All 18 cables of a motion platform end at one panel under the rear beam of its base, a steel tube about 920 mm long whose underside is only 70 mm above the floor when the machine is bolted down. Measured from the beam's middle, to each side, the M25 power sockets sit at 25, 145 and 395 mm, the M20 encoder sockets at 65, 185 and 355, and the M16 switch sockets at 105, 225 and 315. Their hexagons are 30, 24 and 19 mm across flats. At 270 mm to each side, three moving cables, 14 mm apart, cross the panel's plane up to 25 mm below the beam, and their sockets must be led through at assembly. An M6 earth screw goes at 423 mm on one side. People pull on the plugs. Yearly need: 100.

A flat plate with many round holes suits the laser, so the panel is 4 mm S235, 870 × 42 mm, welded to the beam by its top edge. That leaves 28 mm to the floor. The 4 mm also gives the M6 earth thread four turns.

All holes lie 21 mm down, at mid-height, and the sockets' holes are 0.3 mm over their threads. The largest leaves 8.3 mm of steel above and below it.

Two notches, 46 mm wide and 34 mm deep, open toward the beam where the moving cables cross. The cables flex clear of cut edges there, and the 30 mm hexagon of the largest socket passes through. An 8 mm strip under each notch keeps the panel in one piece. The notches' lower corners and the panel's bottom corners are cut off by 4 mm.

The part in build123d (millimetres):

```python
"""Socket panel. Hangs from the rear beam by its edge at y = 0, and faces outward."""

from build123d import *

PANEL_W = 870
PANEL_H = 42
PANEL_T = 4
PANEL_CORNER = 4
SOCKET_KINDS, SOCKET_PITCH, SOCKET_DROP = ("power", "encoder", "switch"), 40, 21
SOCKET_ROWS = {2: (25, 1), 6: (145, 1), 1: (395, -1), 3: (-25, -1), 5: (-145, -1), 4: (-395, 1)}      # each leg's first socket along the panel, and the way the others follow
SOCKET_THREAD = {"power": 25, "encoder": 20, "switch": 16}            # through the panel
SOCKET_PLAY = 0.3
EARTH_AT = 423
NOTCH_W, NOTCH_H = 46, 34           # open toward the beam, so that the rear legs' cables flex clear of the panel's cut edges; their sockets pass through it
CLEAT_AT = 270
SOCKET_Y = {(n, kind): start + onward * k * SOCKET_PITCH for n, (start, onward) in SOCKET_ROWS.items() for k, kind in enumerate(SOCKET_KINDS)}
PANEL_HOLES = [(y, -SOCKET_DROP, SOCKET_THREAD[kind] + SOCKET_PLAY) for (_, kind), y in SOCKET_Y.items()]
NOTCH_SIDE = [(NOTCH_W / 2, 0), (NOTCH_W / 2, PANEL_CORNER - NOTCH_H), (NOTCH_W / 2 - PANEL_CORNER, -NOTCH_H)]
PANEL_HALF = [(PANEL_W / 2 - PANEL_CORNER, -PANEL_H), (PANEL_W / 2, PANEL_CORNER - PANEL_H), (PANEL_W / 2, 0),
              *[(CLEAT_AT + s * x, y) for s in (1, -1) for x, y in NOTCH_SIDE[::s]]]
PANEL_PLAN = [*[(-x, y) for x, y in PANEL_HALF[::-1]], *PANEL_HALF]

with BuildPart() as panel:
    with BuildSketch():
        Polygon(*PANEL_PLAN, align=None)
        for x, y, d in PANEL_HOLES:
            with Locations((x, y)):
                Circle(d / 2, mode=Mode.SUBTRACT)
        with Locations((EARTH_AT, -SOCKET_DROP)):
            Circle(3, mode=Mode.SUBTRACT)   # M6 earth screw
    extrude(amount=PANEL_T)

result = panel.part
```
